This part joins a column to the beam of a garden gantry and carries the motor that drives that leg. Taking the middle of the column's upper end as datum, the column is 20 mm across the bed and 60 mm along it; the beam, 60 mm high, runs across the bed with its underside 5 mm higher and its face 35 mm behind, and has M5 slots 15 and 35 mm up, while the column has one slot in its back edge and three, 20 mm apart, in its outer face. The NEMA 17 motor (pilot 22, four M3 on 31 mm) sits outside with its axis 19 mm up, pointing across the bed, and the corner must hold 33 N m when the tool is pushed sideways; 1,000 a year, outdoors.

Column and beam stand 5 mm apart, so a 5 mm leg between them joins both. A second leg at right angles lies on the column's outer face and runs on above its end as the motor's seat. That makes the part an angle, sawn from 6063-T6 section, then milled and drilled.

It is 126 mm high. The leg behind the column reaches 67 mm inward under the beam's screws and narrows toward the bottom. Six M5 holes hold the beam. At 3 kN each and 0.2 friction they resist about 65 N m, against 33. Four more in a row hold the column's back edge, and six its outer face.

The motor seat has a 22.5 mm bore and four 3.4 mm holes. The heads of the lower motor screws clear the column's end by only 0.65 mm, which leaves no room for a bit holder, so the motor goes on before the bracket slides onto the column.

The part in build123d (millimetres):

```python
"""Near corner bracket."""

from functools import cache
from build123d import *

CELL = 20
PLATE = 5
M3_CLEAR = 3.4
M5_CLEAR = 5.5
MOTOR_PITCH = 31
MOTOR_HOLE = 22.5
COVER_UP = 24.5
BRACKET_Z0, BRACKET_Z1, BRACKET_REACH = 447, 573, 67
BRACKET_BEAM_X, GUSSET_Z, FLANGE_Z = -38, 485, 480  # middles of its rows of screws
X_COVER_SUNK = 1.5  # the motor cover's top lies so far under the bracket's; on the opposite leg a cable chain rolls out over it
X_MOTOR_Z = BRACKET_Z1 - X_COVER_SUNK - COVER_UP
BEAM_Z = 563
BEAM_LOW = BEAM_Z - 1.5 * CELL
PX = (1, 0, 0)
PY = (0, 1, 0)


def row(middle, count, pitch=CELL):
    return [middle + (k - (count - 1) / 2) * pitch for k in range(count)]


def panel(x0, x1, y0, y1, radius=0):
    """A rectangle between limits, as a sketch."""
    with BuildSketch(mode=Mode.PRIVATE) as sketch:
        with Locations(((x0 + x1) / 2, (y0 + y1) / 2)):
            Rectangle(abs(x1 - x0), abs(y1 - y0))
        if radius:
            fillet(sketch.vertices(), radius)
    return sketch.sketch


BRACKET_FACE_SCREWS = [(x, z) for z in row(BEAM_Z - CELL / 2, 2) for x in row(BRACKET_BEAM_X, 3)] + [(0, z) for z in row(GUSSET_Z, 4)]
BRACKET_FLANGE_SCREWS = [(y, z) for y in (-CELL, CELL) for z in row(FLANGE_Z, 3)]


def corner_bracket(hand):
    """An angle round the column's outer back corner; hand is 1 for this part, -1 for its mirror image on the opposite leg.
    The middle of the column's upper end lies at (0, 0, 528); here x points outward, y back to the beam, z up."""
    side, back = CELL / 2, 1.5 * CELL
    with BuildPart() as bracket:
        with BuildSketch(Plane.XZ.offset(-back)):
            Polygon((side + PLATE, BRACKET_Z0), (side + PLATE, BRACKET_Z1), (-BRACKET_REACH, BRACKET_Z1), (-BRACKET_REACH, BEAM_LOW), (-side, BRACKET_Z0), align=None)
            with Locations(*BRACKET_FACE_SCREWS):
                Circle(M5_CLEAR / 2, mode=Mode.SUBTRACT)
        extrude(amount=PLATE, dir=PY)
        with BuildSketch(Plane.YZ.offset(side)):
            add(panel(-back, back, BRACKET_Z0, BRACKET_Z1))
            with Locations(*BRACKET_FLANGE_SCREWS):
                Circle(M5_CLEAR / 2, mode=Mode.SUBTRACT)
            with Locations((0, X_MOTOR_Z)):
                Circle(MOTOR_HOLE / 2, mode=Mode.SUBTRACT)
                with GridLocations(MOTOR_PITCH, MOTOR_PITCH, 2, 2):
                    Circle(M3_CLEAR / 2, mode=Mode.SUBTRACT)
        extrude(amount=PLATE, dir=PX)
        if hand < 0:
            mirror(about=Plane.YZ, mode=Mode.REPLACE)
    return bracket.part


@cache
def make_near_corner_bracket():
    return corner_bracket(1)


result = make_near_corner_bracket()
```
